A driven rear axle pushes and pulls its vehicle through a single ball joint. This part takes that ball's load across the frame.

It spans between two upright posts, 50 mm square, whose facing sides are 910 mm apart, and rests on a cross member 50 mm wide in line with them. Take the top of that cross member, at mid-span, as datum. The ball sits 80 mm behind the posts' centre line and 25 mm up, between two 8 mm lugs centred 19 mm either side of the middle. The lugs end 25 mm behind the centre line and reach 94 mm up.

Loads at the ball: 6.7 kN fore and aft, with 6.3 kN downward, doubled on a bump. The battery's plugs, from 230 mm up, are reached by hand over the top. Fifty a year, under an outdoor vehicle.

Treated as a simple beam over 910 mm, without help from the cross member, the thrust gives 6.7 x 0.91 / 4 = 1.5 kN m sideways and the static weight 1.4 kN m downward. The ball also hangs 80 mm behind, so the weight twists the beam with 0.5 kN m. An open channel would be poor at that; a closed box is not.

I use S355 box section 50 x 100 x 3, standing on edge. Bending gives about 106 MPa sideways and 67 MPa downward. With the weight doubled on a bump the sum is 240 MPa, under the 355 MPa yield.

The 100 mm height gives the lugs a weld along nearly their full upper length, and the 50 mm width matches the posts, so the faces are flush. The top stays 130 mm below the battery plugs. Two square saw cuts at 910 mm finish it; there are no holes to weaken the middle.

The part in FreeCAD (millimetres):

```python
"""Anchor beam: x runs along it, z up. The origin is the middle of the box, 50 mm above the top of the cross member."""

import FreeCAD as App
import Part
from FreeCAD import Vector

RAIL, BEAM = (50, 100, 3), (50, 50, 5)
TUBE = BEAM[0]
RAIL_X = 480


def rounded_bar(w, h, r, length):
    bar = Part.makeBox(length, w, h, Vector(-length / 2, -w / 2, -h / 2))
    long_edges = [e for e in bar.Edges if abs(e.CenterOfMass.x) < 1e-6]
    return bar.makeFillet(r, long_edges)


def box_tube(section, length):
    w, h, wall = section
    outer = rounded_bar(w, h, 2 * wall, length)
    inner = rounded_bar(w - 2 * wall, h - 2 * wall, wall, length)
    return outer.cut(inner)


section, length = RAIL, 2 * RAIL_X - TUBE

result = box_tube(section, length)
Part.show(result)
```
